- One robot shell needs one of these, so ten a year.
- It joins lid and base at the shell's rear, across a horizontal seam in a flat wall 40 mm wide.
- Datum: where the seam crosses the wall's centre line. Two M2 inserts in the lid at 3.6 mm left and right, 4.5 up; one in the base on the centre line, 5.5 down.
- M2 x 6 screws, heads 4 mm across; inserts 3 mm long in through holes.
- It carries about 5 N when the robot is lifted by its lid.

The inserts form a small triangle, and the outline simply follows it: a round-ended bar, 15.8 mm wide, over the upper pair, and a tapering stem down to a round end at the single lower screw. The whole is 18.6 mm high and well inside the 40 mm wall. Two screws in the lid keep it from turning about either one.

It is printed flat and solid in PETG, 2.5 mm thick. Counterbores 4.4 mm across and 1 mm deep take the heads, with 2.8 mm left between the upper two and 1.5 mm under each. The M2 x 6 screws then reach 4.5 mm into the wall and fill their inserts. A 5 N pull is small for this section, so the screws set the size and not the load.

The model, in OpenSCAD:

```openscad
// Rear tab.

$fn = 96;

M2_HOLE = 2.4;
M2_HEAD_ROOM = 4.4;
TAB_T = 2.5;
TAB_R = 4.3;
TAB_SINK = 1;
REAR_TAB_HOLES = [[-3.6, 4.5], [3.6, 4.5], [0, -5.5]];

eps = 0.01;

// Points on the right, then their twins on the left.
function mirrored(half) = [
    each half,
    for (i = [len(half) - 1 : -1 : 0]) [-half[i].x, half[i].y]
];

module outline() {
    hull()
        for (i = [0, 1])
            translate(REAR_TAB_HOLES[i]) circle(TAB_R);
    translate(REAR_TAB_HOLES[2]) circle(TAB_R);
    polygon(mirrored([
        [TAB_R, REAR_TAB_HOLES[2].y],
        [TAB_R + 1.5, REAR_TAB_HOLES[0].y]
    ]));
}

module screw_hole() {
    translate([0, 0, -eps])
        cylinder(h = TAB_T + 2 * eps, d = M2_HOLE);
    translate([0, 0, TAB_T - TAB_SINK])
        cylinder(h = TAB_SINK + eps, d = M2_HEAD_ROOM);
}

module tab() {
    difference() {
        linear_extrude(TAB_T) outline();
        for (p = REAR_TAB_HOLES)
            translate(p) screw_hole();
    }
}

tab();
```
